Background: a twin-boom VTOL drone has a U-shaped tail hung between its booms. This is the left half; it steers the aircraft and shares the rear foot.

Datum: x forward from a point 3 mm behind the wing's front screws, y left from the centre plane, z up from the boom axes.

- It joins the right half at y = 0 for good.
- Two M3 screws from the boom arrive along y at x = -496 and -536, z = 0, and must find thread at y = 201.5. The lead of the servo below goes out between them, with a 7.8 x 4.5 mm plug on its end.
- A control surface from (-545, 59, -123) to (-544, 162, -64) hinges on a 2 mm wire, 20 degrees each way. The wire is 137 mm long and sits 9 mm deep in the tail past each end.
- Its 8 mm thick servo, 23.5 x 20 mm, has its shaft 26 mm ahead of the hinge and must be replaceable.
- A 10 mm rubber foot has its top at (-503, 0, -146). It takes 15 N in a hard landing.
- A propeller sweeps behind x = -600.
- Rain must not collect. 100 a year.

Foot, hinge and boom screws lie on one path, so the tail follows it: an arc at the keel, a V at 30 degrees and a bend into a fin at 74 degrees. The chord is about 100 mm up to the bend and tapers up the fin. The trailing edge stays ahead of x = -581, clear of the propeller.

Sintered PA12 makes this hollow curve in one piece. The skin is 1 mm, with four 1.2 mm ribs. Material stays solid round the screws' inserts, the hinge wire, the servo's lugs, the keel pins and the foot. Powder leaves through a window in the keel rib and through the fin's open top, which is capped later.

Two 3 mm pins align the keel joint, and its 2.5 mm rib gives the glue a face. The servo drops into a pocket from above, where it can be reached. Rain that enters there runs down the V toward a 5 mm hole, 10 mm from the keel. The rib 28 mm from the keel stands in its way: its window starts 2 mm above the lower skin, and with the window alone a puddle of that depth would stay behind it. So this rib has a notch 5 mm wide from the window down to the skin, in line with the hole.

The model, in build123d:

```python
"""Tail left.

Drawn from the brief's datum, then moved to an origin of its own: the keel's leading edge, at (-473, 0, -140).
There x still points forward, and z points to the fin's tip, 40.6 degrees from the brief's z toward its y.
"""

from functools import cache
from math import atan2, cos, degrees, hypot, pi, radians, sin
from build123d import *

ADD = Mode.ADD
CUT = Mode.SUBTRACT
X, Y, Z = Vector(1, 0, 0), Vector(0, 1, 0), Vector(0, 0, 1)
PITCH, STAND_HEIGHT = 2, 131
STAND = Pos(0, 0, STAND_HEIGHT) * Rot(0, PITCH, 0)
FOOT_D, FOOT_H = 10, 3  # landing pads
KEEL_FOOT = (-508, 0)
SKIN = 1.0
RIB = 1.2
PLAY = 0.3
INSERT_D = 4
INSERT_HOLE = 5.5
BOSS_D = 8.5
SMALL_INSERT_D = 3
SMALL_INSERT_HOLE = 3.7
TRAILING_EDGE = 1.0
END_RIB = 2.5
ELEVATOR_SHARE, ELEVATOR_SPAN, ELEVATOR_HORN_S, ELEVATOR_NOSE = 0.72, (62, 181), 103, (5.2, 5.2)
WIRE_D, WIRE_SEAT, HINGE_GAP, KNUCKLE_R, KNUCKLE_L = 2, 9, 0.5, 2.6, 4
LINK_L = 26
ARM_T = 2
FLAT_SERVO_X, FLAT_SERVO_T, FLAT_SERVO_Z = (-5.5, 18), 8, (-22.5, -2.5)  # 8 mm servo, about its output arm
FLAT_LUGS, FLAT_LUG_Z, FLAT_LUG_T = (-8.5, 21), -10, 1.2
KEEL_Z, KEEL_R, V_ANGLE, V_LENGTH, BEND_R, FIN_ANGLE, FIN_LENGTH = -140, 110, 30, 128, 50, 74, 175
TAIL_LEGS = [(KEEL_R * radians(V_ANGLE), KEEL_R), (V_LENGTH, 0), (BEND_R * radians(FIN_ANGLE - V_ANGLE), BEND_R), (FIN_LENGTH, 0)]
TAIL_HALF = sum(length for length, _ in TAIL_LEGS)
TAIL_ROWS = [(0, -473, -574), (245, -473, -571), (TAIL_HALF, -540, -581)]
TAIL_BLENDS = (20, 25)
TAIL_FOIL = (0.13, 0, 0)
TAIL_RIBS, KEEL_WINDOW = (28, 165, 225, 310), (0.24, 0.52, 6.5)
DRAIN_AT, DRAIN_D = (0.3, 10), 5  # share of the chord, length from the keel: rain from the servo pockets runs out underneath
FIN_TIP = 15
KEEL_PINS, KEEL_PIN_D, KEEL_PIN_L = (0.18, 0.58), 3, 20  # two halves, pinned and bonded at the keel
TAIL_SCREWS, FIN_INSERT_Y = (-496, -536), 201.5
TAIL_CABLE_X = sum(TAIL_SCREWS) / 2
TAIL_PLUG_HOLE = 9.5


def frame(origin, way, across=None):
    """A place with its z along way."""
    return Location(Plane(origin, x_dir=across, z_dir=way))


def block(xs, ys, zs, mode=ADD, at=Location()):
    with Locations(at * Pos(sum(xs) / 2, sum(ys) / 2, sum(zs) / 2)):
        Box(*(abs(b - a) for a, b in (xs, ys, zs)), mode=mode)


def boss(start, way, d, length, mode=ADD, at=Location()):
    with Locations(at * frame(start, way)):
        Cylinder(d / 2, length, align=(Align.CENTER, Align.CENTER, Align.MIN), mode=mode)


def hole(start, way, d, depth, at=Location()):
    boss(start, way, d, depth, CUT, at)


def slot(a, b, width):
    """A round-ended slot from end to end."""
    a, b = Vector(a), Vector(b)
    with BuildSketch() as sketch:
        with Locations((a + b) / 2):
            SlotOverall((b - a).length, width, rotation=degrees(atan2(b.Y - a.Y, b.X - a.X)))
    return sketch.face()


def prism(face, axis, span, mode=ADD, at=Location()):
    """Extrudes a face drawn in (y, z), (x, z) or (x, y) along "x", "y" or "z"."""
    plane, way = {"x": (Plane.YZ, X), "y": (Plane.XZ, Y), "z": (Plane.XY, Z)}[axis]
    start = at * Pos(way * min(span)) * Location(plane) * face
    extrude(start, amount=abs(span[1] - span[0]), dir=turned(at, way), mode=mode)


def turned(place, way):
    return (place * Pos(way)).position - place.position


def around(middle, size):
    return (middle - size / 2, middle + size / 2)


def flipped(v, side):
    v = Vector(v)
    return Vector(v.X, side * v.Y, v.Z)


def handed(place, side):
    """A place of the left side on that side: its x and z are mirrored."""
    return frame(*(flipped(v, side) for v in (place.position, turned(place, Z), turned(place, X))))


def about(origin, piece):
    """A piece drawn in the aircraft's frame, about an origin of its own."""
    with BuildPart() as own:
        add(origin.inverse() * piece)
    return own.part


def blended(rows, s, blends):
    """The row at s, on straight lines with rounded corners."""
    out = []
    for column in range(1, len(rows[0])):
        value, last = rows[0][column], 0
        for a, b, w in zip(rows, rows[1:], blends):
            slope, d = (b[column] - a[column]) / (b[0] - a[0]), abs(s) - a[0]
            ramp = d if d >= w else (d * d + w * w) / (2 * w) if a[0] == 0 else max(d + w, 0) ** 2 / (4 * w)
            value, last = value + (slope - last) * ramp, slope
        out.append(value)
    return out


def foil_height(u, chord, foil, side, wall=0):
    """A NACA four-digit section at share u: its upper (1), mean (0) or lower (-1) line, or the line a wall inside it."""
    thick, camber, drop = foil
    half = 5 * thick * chord * (0.2969 * u**0.5 - 0.126 * u - 0.3516 * u**2 + 0.2843 * u**3 - 0.1036 * u**4) + TRAILING_EDGE / 2 * u
    mean = chord * (camber * ((0.8 * u - u * u) / 0.16 if u < 0.4 else (0.2 + 0.8 * u - u * u) / 0.36) - drop * u)
    height = mean + side * half
    if wall:
        height -= side * wall * hypot(1, (foil_height(u + 0.001, chord, foil, side) - height) / (0.001 * chord))
    return height


def foil_wire(plane, chord, foil, wall=0):
    def line(shares, side):
        return [plane.from_local_coords((-u * chord, foil_height(u, chord, foil, side, wall))) for u in shares]

    def spline(points):
        return Edge.make_spline(points, parameters=list(range(len(points))))

    def narrow(wide, end):
        for _ in range(20):
            u = (wide + end) / 2
            wide, end = (u, end) if foil_height(u, chord, foil, 1, wall) - foil_height(u, chord, foil, -1, wall) > 1.2 else (wide, u)
        return wide

    spread = [1 - cos(k * pi / 24) for k in range(13)]
    if not wall:
        points = line(spread[::-1], 1) + line(spread[1:], -1)
        return Wire([spline(points), Edge.make_line(points[-1], points[0])])
    first, last = max(narrow(0.3, 0), 2 * wall / chord), narrow(0.3, 1)  # the leading edge has twice the wall
    shares = [first + (last - first) * u for u in spread]
    top, bottom = line(shares[::-1], 1), line(shares, -1)
    return Wire([spline(top), Edge.make_line(top[-1], bottom[0]), spline(bottom), Edge.make_line(bottom[-1], top[0])])


def tail_plane(s):
    """The plane of the tail's section at length s from the keel, with its origin at the leading edge, and the chord."""
    y, z, angle, left = 0, KEEL_Z, 0, abs(s)
    for length, radius in TAIL_LEGS:
        run = min(left, length)
        left -= run
        if radius:
            end = angle + run / radius
            y, z, angle = y + radius * (sin(end) - sin(angle)), z - radius * (cos(end) - cos(angle)), end
        else:
            y, z = y + run * cos(angle), z + run * sin(angle)
    lead, trail = blended(TAIL_ROWS, s, TAIL_BLENDS)
    side = 1 if s >= 0 else -1
    return Plane((lead, side * y, z), x_dir=X, z_dir=(0, -cos(angle), -side * sin(angle))), lead - trail


def tail_point(share, s):
    plane, chord = tail_plane(s)
    return plane.origin - X * share * chord


@cache
def tail_body(s0, s1, steps, wall=0):
    return Solid.make_loft([foil_wire(*tail_plane(s0 + (s1 - s0) * k / steps), TAIL_FOIL, wall) for k in range(steps + 1)])


class Surface:
    """A hinged surface of the left side. Its frame lies on the hinge at the horn: x to the servo, z along the servo's shaft."""

    def __init__(self, ends, horn, servo, noses, opens):
        self.way = (ends[1] - ends[0]).normalized()
        self.origin = ends[0] + self.way * (horn - ends[0]).dot(self.way)
        self.ahead = (servo - self.origin - self.way * (servo - self.origin).dot(self.way)).normalized()
        self.span = tuple((end - self.origin).dot(self.way) for end in ends)
        self.noses = noses
        self.opens = opens  # the servo goes in from below (1) or above (-1)
        self.wire_length = round(self.span[1] - self.span[0] + 2 * WIRE_SEAT)

    def at(self, side=1):
        return handed(frame(self.origin, self.way, self.ahead), side)

    def down(self, side=1):
        return 1 if turned(self.at(side), Y).Z < 0 else -1

    def zone(self, grow, past):
        """The round nose and all behind it."""
        z0, z1 = self.span[0] - past, self.span[1] + past
        with BuildPart() as zone:
            nose = [Face(Wire.make_circle(r + grow, Plane((0, 0, z)))) for r, z in zip(self.noses, (z0, z1))]
            loft(nose)
            block((-70, 0), (-20, 20), (z0, z1))
        return zone.part


FIN_TIP_AT = Location(tail_plane(TAIL_HALF - FIN_TIP)[0])  # its z points down the fin
TAIL_AT = frame(tail_point(0, 0), (0, tail_point(0, TAIL_HALF).Y, tail_point(0, TAIL_HALF).Z - KEEL_Z), X)  # z from the keel to the fin's tip
ELEVATOR = Surface([tail_point(ELEVATOR_SHARE, s) for s in ELEVATOR_SPAN[::-1]], tail_point(ELEVATOR_SHARE, ELEVATOR_HORN_S),
                   tail_point(0.45, ELEVATOR_HORN_S) + Z, ELEVATOR_NOSE, -1)


def hinge_stock(surface, at):
    """Cuts from a room what stays solid round a hinge: the cove's wall and the wire's seats."""
    add(at * surface.zone(HINGE_GAP + SKIN, HINGE_GAP + RIB), mode=CUT)
    for end, way in zip(surface.span, (-1, 1)):
        boss((0, 0, end), Z * way, 2 * KNUCKLE_R, WIRE_SEAT + 2, CUT, at)


def servo_stock(surface, at):
    block((LINK_L + FLAT_LUGS[0] - 4, LINK_L + FLAT_SERVO_X[0] + 1), (-15, 15), around(FLAT_LUG_Z, 9), CUT, at)
    block((LINK_L + FLAT_SERVO_X[1] - 1, LINK_L + FLAT_LUGS[1] + 4), (-15, 15), around(FLAT_LUG_Z, 9), CUT, at)


def hinge_cuts(surface, at, down):
    """The cove with its middle lug, the wire's way, and the servo's pocket."""
    middle, mouth = sum(surface.span) / 2, down * surface.opens
    add(at * surface.zone(HINGE_GAP, HINGE_GAP), mode=CUT)
    lug = slot((-KNUCKLE_R, 0), (sum(surface.noses) / 2 + HINGE_GAP + KNUCKLE_R, 0), 2 * KNUCKLE_R)
    prism(lug, "z", around(middle, KNUCKLE_L), at=at)
    inward = surface.opens  # the wire goes in from the outboard end
    hole((0, 0, middle - inward * surface.wire_length / 2), Z * inward, WIRE_D + PLAY, surface.wire_length + 40, at)
    pocket = at * Pos(LINK_L, 0, 0)
    block((FLAT_SERVO_X[0] - PLAY, FLAT_SERVO_X[1] + PLAY), (-mouth * (FLAT_SERVO_T / 2 + PLAY), mouth * 15), (FLAT_SERVO_Z[0] - PLAY, ARM_T), CUT, pocket)
    block((FLAT_LUGS[0] - 2.8, FLAT_LUGS[1] + 2.8), (-mouth * FLAT_LUG_T / 2, mouth * 15), around(FLAT_LUG_Z, 6), CUT, pocket)
    block((-7, 7), (0, down * 15), (-ARM_T, ARM_T), CUT, pocket)
    for x in FLAT_LUGS:
        hole((x, 0, FLAT_LUG_Z), Y * -mouth, SMALL_INSERT_D, FLAT_LUG_T / 2 + SMALL_INSERT_HOLE, pocket)


def foot_seat(x, y):
    """The place, in the aircraft's frame, of the top of a landing pad that stands on the floor."""
    return STAND.inverse() * Pos(x, y, FOOT_H)


@cache
def make_tail_left():
    at = ELEVATOR.at()
    with BuildPart() as room:
        add(tail_body(-TAIL_HALF + FIN_TIP - 2, TAIL_HALF - FIN_TIP + 2, 54, SKIN))
        block((-600, -450), (END_RIB, -300), (-200, 200), CUT)
        for s in TAIL_RIBS:
            plane, chord = tail_plane(s)
            with BuildPart(mode=Mode.PRIVATE) as slab:
                block((5, -chord - 5), (-10, 10), around(0, RIB), at=Location(plane))
                prism(slot((-0.14 * chord, 0), (-0.58 * chord, 0), 0.07 * chord), "z", (-2, 2), CUT, Location(plane))
                if s == TAIL_RIBS[0]:  # a notch down to the skin lets the rain through to the drain
                    block(around(-DRAIN_AT[0] * chord, DRAIN_D), (-11, 0), (-2, 2), CUT, Location(plane))
            add(slab.part, mode=CUT)
        hinge_stock(ELEVATOR, at)
        servo_stock(ELEVATOR, at)
        for x in TAIL_SCREWS:
            boss((x, FIN_INSERT_Y + 10, 0), -Y, BOSS_D + 1, 30, CUT)
        for share in KEEL_PINS:
            boss(tail_point(share, 0), Y, KEEL_PIN_D + 3.5, KEEL_PIN_L / 2 + 2, CUT)
        boss((0, 0, RIB), -Z, FOOT_D + 3, 5, CUT, foot_seat(*KEEL_FOOT))
    with BuildPart() as tail:
        add(tail_body(-TAIL_HALF, TAIL_HALF, 60))
        hole((0, 0, 0), -Z, FOOT_D + PLAY, FOOT_H, foot_seat(*KEEL_FOOT))
        block((-600, -450), (0, -300), (-200, 200), CUT)
        block((20, -80), (-15, 15), (0, -2 * FIN_TIP), CUT, FIN_TIP_AT)
        add(room.part, mode=CUT)
        hinge_cuts(ELEVATOR, at, ELEVATOR.down())
        for x in TAIL_SCREWS:
            hole((x, FIN_INSERT_Y + 10, 0), -Y, INSERT_D, 10 + INSERT_HOLE)
            hole((x, FIN_INSERT_Y, 0), Y, INSERT_D + 1, 10)
        hole((TAIL_CABLE_X, FIN_INSERT_Y - 3, 0), Y, TAIL_PLUG_HOLE, 10)
        for share in KEEL_PINS:
            hole(tail_point(share, 0), Y, KEEL_PIN_D + PLAY, KEEL_PIN_L / 2 + 0.5)
        prism(slot(*((tail_point(share, 0).X, KEEL_Z) for share in KEEL_WINDOW[:2]), KEEL_WINDOW[2]), "y", (0, END_RIB + 1), CUT)
        hole(tail_point(*DRAIN_AT), -Z, DRAIN_D, 10)
    return about(TAIL_AT, tail.part)


result = make_tail_left()
```
